This housing tilts in the fork of a robot's wrist, holds the tool's reducer, and is the oil bath for both reducers and the bevel gears, at up to 60 °C; 1,500 a year. From the point where the tilt and tool axes cross, the tilt reducer's 224 mm flange bolts on at +66 along the tilt axis (190 pilot, twenty M8 on 207), and a 105 × 130 × 13 bearing with a 7 mm seal outside it starts at −41, loaded with 7 kN; the tool reducer bolts on 157 down the tool axis (168 pilot, sixteen M8 on 186) and reaches back to 127, and a 60 mm bearing cup seats at 110. Bevel gears 93 across run on both axes, and the fork leaves a radius of 116 round the tilt axis from −41 toward the tilt reducer; beside the bearing it leaves less, from 92 at −44 down to 83 at −64.

The inside is a pair of crossing rooms, which only a core can make, so the housing is sand cast in A356, with machining from four sides.

A barrel 224 mm across lies on the tilt axis, 4 mm inside the fork's room. A neck 204 across hangs from it for the tool reducer, with a web between them that widens toward the neck. The gears of 93 run in the barrel's room, which is 122 mm across at the bearing and widens from there.

The two reducers compete for space. The neck's oil room ends at 126, just 1 mm behind the tool reducer, and this leaves 12 mm of wall under the tilt reducer's seat. Two 10 mm passages join the oil rooms, with a filler on top and a drain below.

The bearing's bore is 0.06 under 130. At 60 °C A356 has opened 130 × 9.5e-6 × 40 = 0.049 mm more than the steel ring, so the ring is barely tight and creep must be tested for. At the loose end of the tolerances it is not tight at all: an R7 bore may be only 0.048 under and the ring 0.018 small, which leaves 0.030 when cold and a play of 0.019 when warm. So the press fit alone is not enough, and the ring is also bonded in with a bearing retaining compound that fills a gap of 0.05 and stands oil at 60 °C. Bore and ring are degreased, and the housing is warmed to 80 °C, which opens the bore by 130 × 21.5e-6 × 60 = 0.17 mm, so the cold ring drops in and doesn't wipe the compound off. It cures before the oil goes in.

The model, in FreeCAD:

```python
"""Swivel housing."""

import math
import FreeCAD as App
import Part
from FreeCAD import Vector

STOCK = 3  # machining stock on castings
LEAD = 0.8  # lead-in chamfer of seats and spigots
H7 = 0.02  # a reducer's or motor's pilot bore (H7) lies so much over its nominal size
PITCH = {5: 0.8, 8: 1.25, 10: 1.5}
DRILL_POINT = 118
DOWEL_D, DOWEL_L = 8, 24


def on_x(x, y=0, z=0, way=1):
    return App.Placement(Vector(x, y, z), App.Rotation(Vector(0, 1, 0), Vector(0, 0, way), Vector(way, 0, 0), "ZXY"))


def on_z(z, x=0, y=0, way=1):
    return App.Placement(Vector(x, y, z), App.Rotation(Vector(1, 0, 0), Vector(0, way, 0), Vector(0, 0, way), "ZXY"))


def shifted(plane, x, y, z):
    return plane * App.Placement(Vector(x, y, z), App.Rotation())


def polar(r, angle):
    return r * math.cos(math.radians(angle)), r * math.sin(math.radians(angle))


def ring(circle, count):
    return [polar(circle / 2, 180 / count + 360 * k / count) for k in range(count)]


def outline(points, plane):
    """A face through corners (u, v) or (u, v, radius)."""
    corners = [plane.multVec(Vector(p[0], p[1], 0)) for p in points]
    path = []
    for i, point in enumerate(points):
        corner = corners[i]
        if len(point) == 2:
            path.append([corner])
            continue
        radius = point[2]
        before = (corners[i - 1] - corner).normalize()
        after = (corners[(i + 1) % len(corners)] - corner).normalize()
        half = before.getAngle(after) / 2
        reach = radius / math.tan(half)
        middle = corner + (before + after).normalize() * (radius / math.sin(half) - radius)
        path.append([corner + before * reach, middle, corner + after * reach])
    edges = []
    for here, there in zip(path, path[1:] + path[:1]):
        if len(here) == 3:
            edges.append(Part.Arc(*here).toShape())
        edges.append(Part.LineSegment(here[-1], there[0]).toShape())
    return Part.Face(Part.Wire(edges))


def rounded(plane, width, height, radius):
    u, v = width / 2, height / 2
    return outline([(u, v, radius), (-u, v, radius), (-u, -v, radius), (u, -v, radius)], plane)


def turn(points, plane=App.Placement(), start=0):
    """Revolves a profile (r, z) about the normal of a plane."""
    upright = App.Rotation(Vector(0, 0, 1), start) * App.Rotation(Vector(1, 0, 0), 90)
    profile = outline(points, plane * App.Placement(Vector(0, 0, 0), upright))
    return profile.revolve(plane.Base, plane.Rotation.multVec(Vector(0, 0, 1)), 360)


def drill(plane, spots, d, depth, spot=None, thread=None):
    """Tools for holes; spot: (diameter, height) of a spot face, thread: (size, depth)."""
    r = d / 2
    points = [(0, -depth - r / math.tan(math.radians(DRILL_POINT / 2))), (r, -depth)]
    if thread:
        size, thread_depth = thread
        points += [(r, -thread_depth), (size / 2, -thread_depth)]
        r = size / 2
    if spot:
        points += [(r, 0), (spot[0] / 2, 0), (spot[0] / 2, spot[1]), (0, spot[1])]
    else:
        points += [(r, 1), (0, 1)]
    return [turn(points, shifted(plane, x, y, 0)) for x, y in spots]


def tapped(plane, spots, size, depth, spot=None, pitch=None, drilled=None):
    pitch = pitch or PITCH[size]
    return drill(plane, spots, round(size - pitch, 1), drilled or depth + 3 * pitch, spot, (size, depth))


def seat(plane, d, height, fit=False, corner=0):
    r, top = d / 2, height
    points = [(0, 0), (r, 0, corner) if corner else (r, 0)]
    if fit:
        points += [(r, top - LEAD), (r + LEAD + 0.5, top + 0.5)]
    else:
        points += [(r, top + 0.5)]
    return turn(points + [(0, top + 0.5)], plane)


def pilot_bore(plane, d, height):
    # These bores are too large for the boring head, so they are milled and then jig ground, those on one axis in one holding
    return seat(plane, d + H7, height, fit=True)


def spline(points, first, last):
    """A cubic spline through points at unit steps, with the given end tangents."""
    start, end = points[0] + first / 3, points[-1] - last / 3
    inner = [p * 6 for p in points[1:-1]]
    inner[0] = inner[0] - start * 1.5
    inner[-1] = inner[-1] - end * 1.5
    count = len(inner)
    diagonal = [3.5] + [4.0] * (count - 2) + [3.5]
    for i in range(1, count):
        inner[i] = inner[i] - inner[i - 1] / diagonal[i - 1]
        diagonal[i] -= 1 / diagonal[i - 1]
    inner[-1] = inner[-1] / diagonal[-1]
    for i in reversed(range(count - 1)):
        inner[i] = (inner[i] - inner[i + 1]) / diagonal[i]
    curve = Part.BSplineCurve()
    curve.buildFromPolesMultsKnots(
        [points[0], start] + inner + [end, points[-1]],
        [4] + [1] * count + [4], [float(k) for k in range(count + 2)], False, 3)
    return curve.toShape()


def oval(depth, x0, x1, y0, y1, n, slope=0.03):
    """The level section at a depth; n: 2 an ellipse, 6 nearly square. Both halves lean in from the parting by the draft."""
    x, half, mid, edges = (x0 + x1) / 2, (x1 - x0) / 2, (y0 + y1) / 2, []
    for high in (y0 - mid, y1 - mid):
        lean = slope * abs(high)
        fine = []
        for k in range(401):
            t = k * math.pi / 400
            r = abs(math.sin(t)) ** (2 / n) if 0 < k < 400 else 0
            c = math.copysign(abs(math.cos(t)) ** (2 / n), math.cos(t))
            fine.append(Vector(x + (half - lean * r) * c, mid + high * r, -depth))
        run = [0]
        for a, b in zip(fine, fine[1:]):
            run.append(run[-1] + (b - a).Length)
        points = [fine[0]]
        for k in range(1, 12):
            s = run[-1] * k / 12
            i = max(j for j, length in enumerate(run) if length <= s)
            points.append(fine[i] + (fine[i + 1] - fine[i]) * ((s - run[i]) / (run[i + 1] - run[i])))
        points.append(fine[-1])
        first, last = [Vector(-lean, way * high, 0).normalize() * (run[-1] / 12) for way in (1, -1)]
        edges.append(spline(points, first, last))
    return Part.Wire(edges)


def even(rows, count):
    """Rows at even steps, on curves that pass through the given ones and never overshoot them."""
    steps = [b[0] - a[0] for a, b in zip(rows, rows[1:])]
    rates = [[(v - u) / h for u, v in zip(a, b)] for a, b, h in zip(rows, rows[1:], steps)]
    slopes = [rates[0], *([2 * p * q / (p + q) if p * q > 0 else 0 for p, q in zip(a, b)] for a, b in zip(rates, rates[1:])), rates[-1]]
    for i in range(count):
        s, k = i * sum(steps) / (count - 1), 0
        while k < len(steps) - 1 and s > steps[k]:
            s, k = s - steps[k], k + 1
        t, h = s / steps[k], steps[k]
        yield [(1 + 2 * t) * (1 - t) ** 2 * a + t * (1 - t) ** 2 * h * p + t * t * (3 - 2 * t) * b + t * t * (t - 1) * h * q for a, b, p, q in zip(rows[k], rows[k + 1], slopes[k], slopes[k + 1])]


def sculpt(rows, count):
    """Lofts a smooth body downward through rows (depth, x0, x1, y0, y1, n)."""
    return Part.makeLoft([oval(*row) for row in even(rows, count)], True, False, False, 8)


A5_BODY, A5_SEAT = 190, 59
A5_CASE_SPOTS, A5_CASE_DOWEL = ring(207, 20), (-103.5, 0)
A6_FLAT = 91  # the A6 case and the neck have a flat in front and behind
A6_BODY, A6_LENGTH, A6_SEAT = 168, 75, 45
A6_CASE_SPOTS = [polar(93, half + side * (11 + 15 * k)) for half in (0, 180) for side in (1, -1) for k in range(4)]
A6_CASE_DOWEL = polar(93, 33.5)
PILOT, CASE_SCREW = 8, 8
REAR_STEP = 16  # a case is so much smaller behind its pilot
B6821 = (105, 130, 13)
A5_FACE = 125
A6_FACE = -202
CENTRE = [(0, 0)]


def case_seat(face, body, spots, dowel, depth, across, height=STOCK, corner=0):
    """Face, H7 pilot, dowel hole and tapped holes for a reducer's case."""
    return [seat(face, across, height, corner=corner),
            pilot_bore(shifted(face, 0, 0, -PILOT - 1), body, PILOT + 1),
            *tapped(face, spots, CASE_SCREW, depth),
            *drill(face, [dowel], DOWEL_D, DOWEL_L / 2 + 2)]


def gauge_hole(plane, drilled, spot=8, depth=13):
    return tapped(plane, CENTRE, 10, depth, (24, spot), drilled=drilled)


def oil_hole(plane, spots, drilled):
    return tapped(plane, spots, 16, 14, (25, 8), 1.5, drilled)


CUP_SPOTS = ring(76, 4)
SWIVEL_X, SWIVEL_SEAL, NECK_R, CUP_D, CUP_Z = -61, (105, 130, 7), 102, 60, -110
SUPPORT_U = -SWIVEL_X - SWIVEL_SEAL[2] - B6821[2]
SWIVEL_FACE, NECK_FACE = A5_FACE - A5_SEAT, A6_FACE + A6_SEAT
NECK_ROOF = A6_FACE + A6_LENGTH + 1  # the oil room's roof lies close on the A6 case, which leaves 12 of wall under the A5 case's seat
SWIVEL_PROFILE = [(0, SWIVEL_X - STOCK), (74, SWIVEL_X - STOCK), (74, SWIVEL_X + 4), (99, -14, 120), (112, 36, 90), (112, SWIVEL_FACE + STOCK), (0, SWIVEL_FACE + STOCK)]
NECK_PROFILE = [(0, -40), (50, -40), (54, -92, 24), (NECK_R, -119, 14), (NECK_R, NECK_FACE - STOCK), (0, NECK_FACE - STOCK)]
NECK_ROWS = [(36, -26, 40, -70, 70, 3), (70, -46, 56, -80, 80, 3), (100, -62, 66, -88, 88, 2.6), (132, -88, 88, -97, 97, 2)]  # depth, left, right, back, front, fullness
A6_ZERO_Z = -138
FILLER_PAD, FILLER_PAD_SIZE = on_z(107, -10), (54, 36)
SWIVEL_CUTS = [
    *case_seat(on_x(SWIVEL_FACE), A5_BODY, A5_CASE_SPOTS, A5_CASE_DOWEL, 18, 228, 30, 2),
    *case_seat(on_z(NECK_FACE, way=-1), A6_BODY, A6_CASE_SPOTS, A6_CASE_DOWEL, 18, 232),
    # A6 case relief
    seat(on_z(NECK_ROOF, way=-1), A6_BODY - REAR_STEP + 4, STOCK),
    # seal face
    seat(on_x(SWIVEL_X, way=-1), 160, STOCK),
    # support bearing
    seat(on_x(-SUPPORT_U, way=-1), B6821[1] - 0.06, -SWIVEL_X - SUPPORT_U, True),  # R7; at the loose end of the tolerances the ring slackens in warm aluminium, so it is also bonded in
    # cup face, bore and screws
    seat(on_z(CUP_Z, way=-1), 96, STOCK),
    seat(on_z(-58, way=-1), CUP_D, -CUP_Z - 58, True),
    *tapped(on_z(CUP_Z, way=-1), CUP_SPOTS, 5, 10),
    # oil passages
    *drill(on_z(NECK_ROOF, way=-1), [(18, 56), (18, -56)], 10, 72),
    # A6 gauge cartridge
    *gauge_hole(on_x(NECK_R - 2, 0, A6_ZERO_Z), 22),
    # swivel oil filler and drain
    *oil_hole(shifted(FILLER_PAD, 0, 0, -3), CENTRE, 36),
    *oil_hole(on_x(-NECK_R - 2, 0, A6_ZERO_Z, -1), CENTRE, 28)]


def swivel_outside():
    swivel = turn(NECK_PROFILE, start=90)
    # web between barrel and neck, with an arched pad at the front and the back
    swivel = swivel.fuse(sculpt(NECK_ROWS, 6)).removeSplitter()
    swivel = swivel.common(Part.makeBox(400, 2 * A6_FLAT, 400, Vector(-200, -A6_FLAT, -200)))
    swivel = swivel.fuse(turn(SWIVEL_PROFILE, on_x(0))).removeSplitter()
    width, height = FILLER_PAD_SIZE
    spread = 30 * math.tan(math.radians(2))
    filler_pad = Part.makeLoft([
        rounded(FILLER_PAD, width, height, 4).OuterWire,
        rounded(shifted(FILLER_PAD, 0, 0, -30), width + 2 * spread, height + 2 * spread, 4 + spread).OuterWire], True, True)
    swivel = swivel.fuse(filler_pad).removeSplitter()
    reach = A6_FLAT + 7
    front = App.Placement(Vector(0, -reach, 0), App.Rotation(Vector(1, 0, 0), 90))
    arch = outline([(-29, NECK_FACE + 2), (-29, -98, 28), (29, -98, 28), (29, NECK_FACE + 2)], front)
    swivel = swivel.fuse(arch.extrude(Vector(0, 2 * reach, 0))).removeSplitter()
    drain_pad = outline([(-19, NECK_FACE + 2), (-19, -116, 18), (19, -116, 18), (19, NECK_FACE + 2)], on_x(-80))  # pad for the drain plug
    return swivel.fuse(drain_pad.extrude(Vector(77 - NECK_R, 0, 0))).removeSplitter()


def swivel_room():
    room = turn([(0, -65), (61, -65), (61, -36), (80, -5, 30), (86, 40), (90, 42), (91, 78), (0, 78)], on_x(0))
    room = room.cut(Part.makeBox(82, 200, 60, Vector(-41, -100, -122)))  # floor under the A6 gear
    neck = turn([(0, 0), (49, 0), (49, -48), (38, -61), (27, -61), (27, CUP_Z - STOCK), (49, CUP_Z - STOCK), (50, NECK_ROOF - STOCK), (79, NECK_ROOF - STOCK), (80, NECK_FACE - 10), (0, NECK_FACE - 10)], start=90)
    return room.fuse(neck).removeSplitter()


swivel = swivel_outside().cut(swivel_room())
for tool in SWIVEL_CUTS:
    swivel = swivel.cut(tool)

result = swivel.removeSplitter()
Part.show(result)
```
